Design the fixed housing that carries the left drive wheel's swinging arm in a robot vacuum cleaner. Datum: the floor under the tyre's middle; x outward, y to the tail, z up, in mm.

- Chassis: three posts for 2.9 screws, tops at z 22, at (0, -84), (-2, 48) and (21, 38).
- Arm: turns on a 3 mm shaft along x at y -65, z 22. Its tube spans x -14.2 to 8.8. It swings down 23.5 degrees, and must stop when its case top, above the axle, is at z 54.3.
- Tyre: 70 across, 16 wide, axle at z 35.
- Gear case: outboard of the tyre, to x 25.3, radius 19.3 round the axle; it runs forward past the motor to y -66.
- Motor: 28 across with its cup, along x at y -52.8, z 35, reaching inward past x -14.
- Drop switch: 5.8 x 12.8 x 12, above the motor, face at z 54, plunger down.
- Spring: hooks on at x 21.2, y 28, z 66, and pulls forward with 11 N.
- Wheel load 14 N. Hair and dust.
- Roof above at z 77; cables pass beside the spring.
- 100,000 a year.

One piece has to hold shaft, spring, stop and switch in true relation, so I mould it in ABS as a hood that opens downward. It parts at its seat, z 22, which is also the height of the shaft. Only the holes for shaft and spring need slides, one on each side.

Two lugs, 3.3 mm thick, stand 0.4 mm clear of the arm's tube. Their 2.97 mm holes grip the shaft. A bar across the front ties them together.

The hood has 2 mm walls and stays 2 mm above the raised tyre, to keep thrown dirt out of the robot. So its outer wall runs on forward from y -8 to the sloping roof at y -43, with its lower edge at z 55.3, just clear of the raised case. Cut away up to the roof, it would leave a gap up to 19 mm high above the case; with it, less than 6 mm stays open while the wheel is up. Forward of y -43 the hood stays open on this side, for the gear case and for the mould's upper half, which shapes the outer lug from above; the motor stands between this opening and the tyre, but some dust can still pass over it. An arch in its inner wall lets the motor through. A lower roof covers the gear case from y -8 backward, and a small pad under it stops the arm directly above the axle.

The spring's anchor is a rib 8 mm long and 2.6 mm thick. 11 N acting 9 mm above the roof gives about 3.5 MPa. Two fingers keep the cables off the spring, and a pocket 5 mm deep locates the switch.

The part in build123d (millimetres):

```python
"""Left wheel carrier."""

from functools import cache
from math import acos, atan2, cos, degrees, hypot, radians, tan
from build123d import *

SIDES = (1, -1)  # left, right
DRAFT = 0.6
CLEAR_3 = 3.2
PIN_PRESS = 0.03
CEILING = 77.2
TYRE_R = 35
WHEEL_STAGES = ((0.5, 12, 46), (0.6, 12, 48), (0.7, 12, 46))  # module, pinion, wheel: 58.8 to 1
SPANS = [m * (pinion + wheel) / 2 for m, pinion, wheel in WHEEL_STAGES]
MOTOR_U = -sum(SPANS)
CASE_W = 8.8
CASE_RIM = 19.7
CASE_R = 19.3
ARM_PIVOT = (-65, 22)
CARRIER_SEAT, CARRIER_EARS = ARM_PIVOT[1], ((0, -84), (-2, 48), (21, 38))
SWITCH_Z, ANCHOR = 54, (28, 66)
SPRING_W = CASE_RIM + 1.5


def lean(height, draft=DRAFT):
    return abs(height) * tan(radians(draft))


def rect(x0, x1, y0, y1, r=0):
    with BuildSketch() as outline:
        with Locations(((x0 + x1) / 2, (y0 + y1) / 2)):
            Rectangle(abs(x1 - x0), abs(y1 - y0))
        if r:
            fillet(outline.vertices(), r)
    return outline.sketch


def centred(w, l, r=0):
    return rect(-w / 2, w / 2, -l / 2, l / 2, r)


def polygon(*points):
    face = Face(Wire.make_polygon(points))
    return Sketch([face if face.normal_at().Z > 0 else -face])


def hull(*circles, grow=0):
    """The outline round circles (x, y, r), listed anticlockwise."""
    pairs = zip(circles, circles[1:] + circles[:1])
    normals = [degrees(atan2(b[1] - a[1], b[0] - a[0]) - acos((a[2] - b[2]) / hypot(b[0] - a[0], b[1] - a[1]))) for a, b in pairs]
    with BuildSketch() as outline:
        with BuildLine():
            arcs = [CenterArc((x, y), r + grow, normals[k - 1], (normals[k] - normals[k - 1]) % 360) for k, (x, y, r) in enumerate(circles)]
            for a, b in zip(arcs, arcs[1:] + arcs[:1]):
                Line(a @ 1, b @ 0)
        make_face()
    return outline.sketch


def Slab(outline, z0, z1, plane=Plane.XY, mode=Mode.ADD):
    """An outline on a plane, extruded straight from z0 to z1."""
    solids = [Solid.extrude(face.moved(Pos(0, 0, z0)), (0, 0, z1 - z0)).moved(plane.location) for face in outline.faces()]
    return BasePartObject(Part(solids), mode=mode)


def Drafted(outline, root, tip, true=None, draft=DRAFT, plane=Plane.XY, mode=Mode.ADD):
    """An outline extruded from root to tip, narrowing by the draft. It has its true size at the tip, or at the height true."""
    neutral = Plane((0, 0, tip if true is None else true), z_dir=(0, 0, tip - root))
    solids = []
    for face in outline.faces():
        prism = Solid.extrude(face.moved(Pos(0, 0, root)), (0, 0, tip - root))
        walls = [f for f in prism.faces() if abs(f.normal_at().Z) < 0.5]
        solids.append(prism.draft(walls, neutral, draft).moved(plane.location))
    return BasePartObject(Part(solids), mode=mode)


def Pin(d, z0, z1, plane=Plane.XY, mode=Mode.ADD):
    """A plain cylinder along the plane's z."""
    return BasePartObject(Part([Solid.make_cylinder(d / 2, abs(z1 - z0), plane.offset(min(z0, z1)))]), mode=mode)


CUT, KEEP = Mode.SUBTRACT, Mode.INTERSECT
TUBE_END = -14.2


def hood_side(inset):
    back, top = 43 - inset, 74 - inset
    with BuildSketch() as side:
        Polygon((-85, 0), (back + 5, 0), (back + 5, top - 25), (back - 17, top), (-22 + inset / 3, top), (-45 + inset / 3, SWITCH_Z - inset), (-85, SWITCH_Z - inset), align=None)
        fillet([v for v in side.vertices() if v.Y > top - 1], 14 - inset)
    return side.sketch


@cache
def carrier_blank():
    """The hood over wheel and arm, with the lugs of the pivot. Its origin is on the floor under the wheel."""
    seat, pivot_y, roof = CARRIER_SEAT, ARM_PIVOT[0], TYRE_R + CASE_R + 1
    with BuildPart() as carrier:
        Drafted(rect(-13.2, 11.7, -79, 43.2), seat, CEILING, true=seat)
        Slab(hood_side(0), -20, 20, Plane.YZ, mode=KEEP)
        Drafted(rect(9, 29.7, -8, 33.2), seat, roof + 1.9, true=seat)
        with BuildPart(mode=CUT):
            Drafted(rect(-11.2, 9.7, -77, 41.2), seat - 1, CEILING, true=seat)
            Slab(hood_side(2), -20, 20, Plane.YZ, mode=KEEP)
            Drafted(rect(0, 27.7, -9, 31.2), seat - 1, roof, true=seat)
            Slab(arch(18.5, -11).moved(Pos(-51, 31.2)), -15, -9, Plane.YZ)  # lets the motor through
        Drafted(rect(8.4, 14, -77.05, -8.2), roof, seat - 1, mode=CUT)  # lets the gear case through, and the mould's upper half down to the outer lug
        Slab(rect(CASE_W + 2, CASE_RIM, -1, 1), roof, TYRE_R + CASE_R)  # upper stop of the arm
        with BuildPart():  # lugs of the pivot, on a bar across the front
            for x0, x1 in ((TUBE_END - 3.7, TUBE_END - 0.4), (CASE_W + 0.4, CASE_W + 3.7)):
                Drafted(rect(x0, x1, -80, pivot_y + 5), seat, seat + 12, true=seat)
                Drafted(rect(x0, x1, -80, pivot_y + 5), seat, seat - 5, true=seat)
            with BuildSketch(Plane.YZ):
                add(polygon((-79, seat), (pivot_y - 4, seat), (pivot_y - 0.5, seat + 3.9), (-78.8, seat + 11)))
                with Locations(ARM_PIVOT):
                    Circle(4)
            extrude(amount=20, both=True, mode=KEEP)
            Drafted(rect(TUBE_END - 3.7, CASE_W + 3.7, -80.6, -77.2), seat, seat + 11, true=seat)
            Drafted(rect(TUBE_END - 1, -12, -78, -70.5), seat, seat + 6, true=seat)
        with BuildPart():  # ribs that bridge the motor's notches
            for x in (-11.2, 7):
                Drafted(rect(x - 0.7, x + 0.7, -78, -31), SWITCH_Z - 1, SWITCH_Z + 12)
            Slab(polygon((-78, SWITCH_Z - 1), (-43.5, SWITCH_Z - 1), (-32, SWITCH_Z + 11), (-50, SWITCH_Z + 8), (-66, SWITCH_Z + 5.5), (-77.8, SWITCH_Z + 1)), -20, 20, Plane.YZ, mode=KEEP)
        with BuildPart():  # ears, pocket of the drop switch, anchor of the spring
            for (x, y), way in zip(CARRIER_EARS, SIDES[:1] + SIDES[1:] * 2):
                Slab(hull((x, y, 4), (x, y + way * 2, 4)) & rect(x - 5, x + 5, y - way * 3.7, y + way * 5.8), seat, seat + 2.5)
            with Locations((0, MOTOR_U)):
                Drafted(centred(8.5, 15.5), SWITCH_Z - 1, SWITCH_Z + 5)
            Drafted(rect(SPRING_W - 1.3, SPRING_W + 1.3, ANCHOR[0] - 4, ANCHOR[0] + 4), roof + 1, ANCHOR[1] + 3.5)
            for y in (-6.5, 16):  # two fingers keep the looms off the spring
                Drafted(rect(SPRING_W - 5.1, SPRING_W - 3.8, y, y + 5), roof + 1, CEILING - 1)
        with BuildPart(mode=CUT):
            with Locations(*CARRIER_EARS):
                Pin(CLEAR_3, seat, seat + 3)
            with Locations((0, MOTOR_U)):
                Drafted(centred(5.9, 12.9), SWITCH_Z + 6, SWITCH_Z)
                Pin(3.4, SWITCH_Z - 3, SWITCH_Z + 1)
    return carrier.part


def carrier_side_holes():
    """The holes for the pivot shaft and the spring's hook, from the inner and from the outer side."""
    pivot, anchor = Plane.YZ.shift_origin((0, *ARM_PIVOT)), Plane.YZ.shift_origin((0, *ANCHOR))
    with BuildPart() as holes:
        Pin(3 - PIN_PRESS, TUBE_END - 5, TUBE_END + 0.2, pivot)
        Pin(3 - PIN_PRESS, CASE_W - 0.2, CASE_W + 5, pivot)
        Pin(2.4, SPRING_W - 2, SPRING_W + 3, anchor)
    return holes.part


def arch(radius, bottom):
    """A half round over two legs that spread by the draft."""
    slope = radians(DRAFT)
    foot = radius / cos(slope) + lean(bottom)
    with BuildSketch() as outline:
        with BuildLine():
            top = CenterArc((0, 0), radius, DRAFT, 180 - 2 * DRAFT)
            Polyline(top @ 1, (-foot, bottom), (foot, bottom), top @ 0)
        make_face()
    return outline.sketch


with BuildPart() as carrier:
    add(carrier_blank())
    add(carrier_side_holes(), mode=CUT)

result = carrier.part
```
